Under the 340 °C plate of a laboratory stirrer we want two identical screens, one 10 mm above the other, that keep its heat from the case below. Spills run off the plate, so each screen must also shed water and hold none. With two per unit, that is 20,000 a year.

Take the plate's axis as datum. Drips fall from the plate's edge at radius 67.5 mm. The case's deck is 4 mm below the lower screen's seat. A round dam rises through the middle, up to 68.2 mm across, and no water may get inside it. A chimney up to 12.2 mm across passes at x = 45, y = 0, and two 7 mm ceramic tubes at x = -46.5, y = ±5.5.

The screens are held on three M4 studs at radius 48 mm, at 30°, 150° and 270°, each under tubular spacers 6.5 mm across. A magnet spins inside the dam.

A bright metal surface reflects radiant heat and does not soak up spills. I use stainless 304, 0.5 mm thick and polished to a mirror. It is non-magnetic, so the spinning magnet does not pull on it.

The screen is 141 mm across, 3 mm beyond the plate's edge all round. From radius 62.5 mm outward the rim falls 3.5 mm, so drips run off to the outside. Inside that is a level land, and then a floor 1.5 mm lower.

Water on the floor leaves through the 72 mm centre hole, which is about 2 mm clear of the dam, so it drains outside it. The rim's edge ends 2 mm above the deck on the lower screen.

It is blanked and drawn with 2 mm bends. The holes are pierced after drawing, so that they stay round: 4.5 mm for studs, 8 mm for tubes and 13.5 mm for the chimney.

The part in OpenSCAD (millimetres):

```openscad
// Heat shield.

$fn = 240;

POST_R = 48;
POSTS = [30, 150, 270];
SHIELD_D = 141;
SHIELD_T = 0.5;
SHIELD_RISE = 3.5;
SHIELD_LAND = [56, 62.5];
SHIELD_DISH = 1.5;
SHIELD_FLOOR_R = 53.5;
SHIELD_HOLE = 72;
CHIMNEY_X = 45;
CHIMNEY_D = 11.5;
TUBES = [[-46.5, -5.5], [-46.5, 5.5]];
TUBE_D = 7;
POST_CLEAR = 4.5;
BEND_R = 2;
BEND_STEPS = 10;

function ring(angles, r) = [for (a = angles) r * [cos(a), sin(a)]];

function heading(a, b) = atan2(b[1] - a[1], b[0] - a[0]);
function normal(h) = [-sin(h), cos(h)];

// The bend at b on the way from a to c, on the face t above the underside.
function bend(a, b, c, t) =
    let (
        h = heading(a, b),
        turn = heading(b, c) - h,
        s = sign(turn),
        centre = b + s * BEND_R * normal(h)
                   - BEND_R * tan(abs(turn) / 2) * [cos(h), sin(h)]
    )
    [for (i = [0:BEND_STEPS])
        centre - (s * BEND_R - t) * normal(h + turn * i / BEND_STEPS)];

// One face of the sheet, t above the underside.
function face(p, t) =
    let (n = len(p) - 1)
    concat(
        [p[0] + t * normal(heading(p[0], p[1]))],
        [for (i = [1:n - 1]) each bend(p[i - 1], p[i], p[i + 1], t)],
        [p[n] + t * normal(heading(p[n - 1], p[n]))]
    );

// Section of a shallow dish with a level land and a sloping rim, out to radius r.
module shield_form(r) {
    fall = SHIELD_RISE / (SHIELD_D / 2 - SHIELD_LAND[1]);
    path = [
        [0, 0],
        [SHIELD_FLOOR_R, 0],
        for (x = SHIELD_LAND) [x, SHIELD_DISH],
        [r, SHIELD_DISH - (r - SHIELD_LAND[1]) * fall]
    ];
    under = face(path, 0);
    top = face(path, SHIELD_T);
    polygon(concat(under, [for (i = [len(top) - 1:-1:0]) top[i]]));
}

SHIELD_HOLES = [
    [[[0, 0]], SHIELD_HOLE],
    [[[CHIMNEY_X, 0]], CHIMNEY_D + 2],
    [ring(POSTS, POST_R), POST_CLEAR],
    [TUBES, TUBE_D + 1]
];

difference() {
    rotate_extrude()
        intersection() {
            shield_form(SHIELD_D / 2 + 2);
            translate([0, -1.5 * SHIELD_RISE])
                square([SHIELD_D / 2, 3 * SHIELD_RISE]);
        }
    for (hole = SHIELD_HOLES, place = hole[0])
        translate(place)
            cylinder(d = hole[1], h = 3 * SHIELD_RISE, center = true);
}
```
